Two of the four rotors of a toy quadcopter turn clockwise, seen from above, and push air down. Design their propeller. Heights in mm above the motor's top face.
- Shaft: 1.0 across, plain, ends at 5.
- The motor's housing rises to 1.0 round the shaft.
- A blade guard stands round the axis, with nothing inside a radius of 32.9 at the propeller's height.
- Thrust: 0.23 N at 23,000 rpm, for no more than 1.3 mN m. The motor stalls at 2.4 mN m.
- Blades strike walls, furniture and fingers: they should bend before they break and have no sharp edges.
- The player pulls a damaged one off and presses on a new one, without tools.
- 400,000 a year.

Blades that bend before they break suggest polypropylene, and injection moulding gives their twist at no extra cost.

The diameter is 56.5 mm, which leaves over 4 mm to the guard. Two blades widen to 8 mm at a radius of 18.4 mm. Their slope falls from 30° at the root to 9° at the tip, for a pitch of 27 to 29 mm over the outer half: 2π x 14.9 x tan 16° = 27 mm at its inner end. That thrust and torque are estimates, to be tested. The section is 0.9 mm thick in the middle and 0.45 mm at the blunt edges, and the tips have 1.6 mm corners.

The hub's bore is 0.95 mm for the 1.0 mm shaft, so it holds by its press fit alone. The shaft enters 3.7 mm, past a short lead-in, and ends on a step. A 0.6 mm hole above lets the air out. The hub's foot stays 0.3 mm above the motor's housing.

The two anticlockwise rotors carry this propeller's mirror image, which would push air up here, and without a mark the player couldn't tell which is which. So both blades have a raised C for clockwise on top, 2 mm high and 0.15 mm proud, at a radius of 11 mm. With the same letter on each, the propeller stays balanced. The player fits the letter that came off. The mirror image's designer is asked for an A of the same size in the same place.

The model, in CadQuery:

```python
"""Clockwise propeller. Its origin is on the axis at the shaft's end, 5 mm above the motor's top face, and +z is up. MOTOR_TOP and PROP_Z are heights in the whole toy."""

import math
import cadquery as cq

SHAFT_OUT = 5
MOTOR_TOP = 28
PROP_D, PROP_Z, HUB_D, HUB_NECK, HUB_BELOW, HUB_ABOVE = 56.5, 33, 4.2, 3, 3.7, 3.5
HUB_BORE, HUB_VENT = 0.95, 0.6  # press fit on the motor's 1 mm shaft
BLADE = [(0.9, 2.3, 30), (4.4, 4, 29), (7.9, 5.8, 25), (11.4, 7.2, 20), (14.9, 7.9, 16), (18.4, 8, 13.5), (21.9, 7.5, 11.5), (25.4, 6.4, 10), (28.9, 4.9, 9)]  # radius, width, slope
BLADE_EDGE, BLADE_T, TIP_ROUND = 0.45, 0.9, 1.6
LETTER_R, LETTER_PROUD = 11, 0.15
LETTERS = {-1: [(-0.6, 0, 0.4, 2), (0, 0.8, 1.6, 0.4), (0, -0.8, 1.6, 0.4)], 1: [(-0.6, 0, 0.4, 2), (0.6, 0, 0.4, 2), (0, 0.8, 1.6, 0.4), (0, -0.2, 1.6, 0.4)]}  # C for clockwise, A for anticlockwise: each stroke's x, y, width, height


def tan(degrees):
    return math.tan(math.radians(degrees))


def propeller(hand):
    """hand 1 turns anticlockwise seen from above, hand -1 clockwise."""
    sections = []
    for radius, width, slope in BLADE:
        lead, lift = hand * width / 2, width / 2 * tan(slope)
        section = (
            cq.Workplane("YZ", origin=(radius, 0, 0))
            .moveTo(-lead, BLADE_EDGE / 2 - lift)
            .threePointArc((0, BLADE_T - BLADE_EDGE / 2), (lead, BLADE_EDGE / 2 + lift))
            .lineTo(lead, lift - BLADE_EDGE / 2)
            .lineTo(-lead, -lift - BLADE_EDGE / 2)
            .close()
        )
        sections.append(section.val())
    blade = cq.Workplane(obj=cq.Solid.makeLoft(sections))

    # the squared tip with its round corners
    outline = (
        cq.Sketch()
        .polygon([(0, -10.5), (PROP_D / 2, -2.35), (PROP_D / 2, 2.35), (0, 10.5), (0, -10.5)])
        .vertices(">X")
        .fillet(TIP_ROUND)
    )
    blade = blade.intersect(cq.Workplane("XY").placeSketch(outline).extrude(3, both=True))

    # tells the player which way the propeller turns
    strokes = cq.Sketch()
    for x, y, width, height in LETTERS[hand]:
        strokes = strokes.push([(LETTER_R + x, y)]).rect(width, height).reset()
    letter = cq.Workplane("XY").placeSketch(strokes.clean()).extrude(3)
    blade = blade.union(letter.intersect(blade.translate((0, 0, LETTER_PROUD))))

    hub = (
        cq.Workplane("XZ")
        .moveTo(0, -HUB_BELOW)
        .lineTo(HUB_NECK / 2 - 0.05, -HUB_BELOW)
        .lineTo(HUB_NECK / 2 + 0.05, -1.9)
        .lineTo(HUB_D / 2, -1.3)
        .lineTo(HUB_D / 2, 1.3)
        .tangentArcPoint((0.8, HUB_ABOVE), relative=False)
        .lineTo(0, HUB_ABOVE)
        .close()
        .revolve(360, (0, 0), (0, 1))
    )
    vent = cq.Workplane("XY").circle(HUB_VENT / 2).extrude(HUB_ABOVE)
    return (
        hub.union(blade)
        .union(blade.rotate((0, 0, 0), (0, 0, 1), 180))
        .cut(hub_bore())
        .cut(vent)
    )


def hub_bore():
    """The seat for the motor's shaft, with its lead-in; the shaft ends on the step."""
    step = MOTOR_TOP + SHAFT_OUT - PROP_Z
    return (
        cq.Workplane("XZ")
        .polyline([(0, -HUB_BELOW), (HUB_BORE / 2 + 0.2, -HUB_BELOW), (HUB_BORE / 2, 0.3 - HUB_BELOW), (HUB_BORE / 2, step), (0, step)])
        .close()
        .revolve(360, (0, 0), (0, 1))
    )


result = propeller(-1)
```
